In a parcel sorting robot, the leads of two motor drives arch up through an opening in a flat steel frame. The tray's support lies just above. This piece keeps the two apart.

Datum: the middle of the opening, on the frame's top face.

- Opening: 112 mm in x, 188 mm in y. Cover all of it.
- The leads rise to 13 mm anywhere in the opening and must not be touched.
- The frame has M4 threads at x = 0, y = ±105.
- Room: 28 mm high; rubber pads begin at x = 60.
- Warm air from the drives must escape, but no gap may exceed 8 mm, to keep fingers out.
- Load: its own weight, under braking at 2.5 m/s².
- 1,000 a year.

The job is a light lid with room inside, so I fold it from one 2 mm aluminium sheet. Laser cutting needs no tool, and the slots come free with the outline.

The inside measures 112 × 188 × 17 mm: the whole opening, with 4 mm over the highest lead. Outside it is 19 mm high and reaches x = ±58, 2 mm short of the pads.

The two ends fold down and then out into feet, which carry the screws at y = ±105. Their holes are 5.5 mm for M4, so small errors in the folds don't matter. The two long sides stop 0.5 mm above the frame, so that only the feet bear on it.

All four walls fold from the same top. The sheet is therefore cut away at each corner, which leaves a gap of under 6 mm. Ten slots of 50 × 4 mm in the top let the warm air out and are too narrow for a finger.

The part in CadQuery (millimetres):

```python
"""Drive cover. It stands over the opening in the upper frame, and leaves the wheel drives' leads room to bend over their plugs."""

import cadquery as cq

THIN = 2
COVER_W = 112
COVER_L = 188
COVER_H = 17
COVER_FOOT = 20
CLEAR = {3: 3.4, 4: 4.5, 5: 5.5, 6: 6.6}
COVER_HOLES = [(0, side * (COVER_L + COVER_FOOT + THIN) / 2) for side in (-1, 1)]


def bent(points, t, inside=None):
    """The section of a sheet with square bends, from its middle line; the inside radius is one thickness, unless it is given."""
    line, inside = [cq.Vector(*p) for p in points], inside or t
    ways = [(b - a).normalized() for a, b in zip(line, line[1:])]
    lefts = [cq.Vector(-way.y, way.x) * (t / 2) for way in ways]
    sides = [lefts[0], *[a + b for a, b in zip(lefts, lefts[1:])], lefts[-1]]
    outline = [p - s for p, s in zip(line, sides)] + [p + s for p, s in zip(line, sides)][::-1]
    section = cq.Sketch().polygon([p.toTuple() for p in [*outline, outline[0]]])
    for point, before, after in zip(line[1:], ways, ways[1:]):
        for side, radius in ((1, inside), (-1, inside + t)):
            corner = point + (after - before) * (side * t / 2)
            section = section.reset().vertices(cq.selectors.NearestToPointSelector(corner.toTuple())).fillet(radius)
    return section.reset()


def hat(top, half, foot, t):
    """A hat section that stands on z = 0: the height of its top's underside, half its inside width, and half its width over the feet."""
    leg, low, high = half + t / 2, t / 2, top + t / 2
    return bent([(-foot, low), (-leg, low), (-leg, high), (leg, high), (leg, low), (foot, low)], t)


side, top, relief = (COVER_W + THIN) / 2, COVER_H + THIN / 2, 2 * THIN
cover = (
    cq.Workplane("YZ")
    .placeSketch(hat(COVER_H, COVER_L / 2, COVER_L / 2 + COVER_FOOT, THIN))
    .extrude(COVER_W / 2 - relief, both=True)
    .edges("|Z and (>Y or <Y)")
    .fillet(4)
)
sides = (
    cq.Workplane("XZ")
    .placeSketch(bent([(-side, 0.5), (-side, top), (side, top), (side, 0.5)], THIN))
    .extrude(COVER_L / 2 - relief, both=True)
)
slots = (
    cq.Workplane("XY", origin=(0, 0, COVER_H))
    .rarray(12, 100, 5, 2)
    .slot2D(50, 4, 90)
    .extrude(THIN)
)
holes = cq.Workplane("XY").pushPoints(COVER_HOLES).circle(CLEAR[5] / 2).extrude(THIN)

result = cover.union(sides).cut(slots).cut(holes)
```
